At the moving end of a hydraulic cylinder, this part turns on the machine's pin and passes the load to the rod. The pin's axis is the datum.

- Pin: 3/4 in (19.05 mm), held at both ends by a bracket that takes a width of 50 mm. It must turn freely and be greased.
- Rod: 28 mm C45, square to the pin. Its end is bevelled to a 14 mm tip and hollowed to a 15 mm radius about the datum, for welding.
- Load: 33.8 kN of push and 23.2 kN of pull, in line with the rod.
- Grease nipple: M6 × 1, with 4 mm of thread and a 7 mm hexagon. It must not touch the pin.
- 1,500 a year, used in mud and rain.

A length of thick tube does this job without a die. I use S355, bought as cold-drawn tube, 30 mm outside to fit the rod's hollow, then sawn, faced to 50 mm and chamfered at both ends.

The finished bore is 19.45 mm, 0.4 mm over the pin. It is reamed after welding, since weld heat distorts the tube.

The nipple sits at right angles to the rod, away from the weld. A flat 14.5 mm from the datum seats it. The wall below is 4.8 mm thick, so 4 mm of thread stays clear of the pin.

That hole crosses the most loaded section. About 490 mm² remains, and 23.2 kN gives an average of 47 MPa. Bending of the thin ring raises the peak tension to an estimated 220 MPa, and the push puts an estimated 320 MPa of compression under the pin, both with the hole left out. This is the part's weak spot, to be tested under load.

CAD program (FreeCAD, mm):

```python
"""Rod eye."""

import FreeCAD as App
import Part
from FreeCAD import Vector

EDGE = 0.5  # broken edges
EYE_D, EYE_BORE, EYE_CHAMFER = 30, 19.45, 1  # 0.4 over a 3/4 in pin
ROD_EYE_W = 50
NIPPLE_SEAT, NIPPLE_SPOT = 14.5, 10  # spot face: height over the pin's axis, diameter
NIPPLE_THREAD = 6


def ring(z, width, inside, outside):
    """A plain ring from z upward."""
    base = Vector(0, 0, z)
    return Part.makeCylinder(outside / 2, width, base).cut(Part.makeCylinder(inside / 2, width, base))


def rim(part, d, z):
    """The circular edge of diameter d at height z."""
    return [
        e for e in part.Edges
        if isinstance(e.Curve, Part.Circle)
        and abs(2 * e.Curve.Radius - d) + abs(e.Curve.Center.z - z) < 0.01
    ]


width = ROD_EYE_W

eye = ring(-width / 2, width, EYE_BORE, EYE_D)
for end in (-width / 2, width / 2):
    eye = eye.makeChamfer(EYE_CHAMFER, rim(eye, EYE_D, end))
    eye = eye.makeChamfer(EDGE, rim(eye, EYE_BORE, end))

seat = Vector(0, NIPPLE_SEAT, 0)
eye = eye.cut(Part.makeCylinder(NIPPLE_SPOT / 2, EYE_D, seat, Vector(0, 1, 0)))
eye = eye.cut(Part.makeCylinder(NIPPLE_THREAD / 2, NIPPLE_SEAT, seat, Vector(0, -1, 0)))

result = eye
Part.show(result)
```
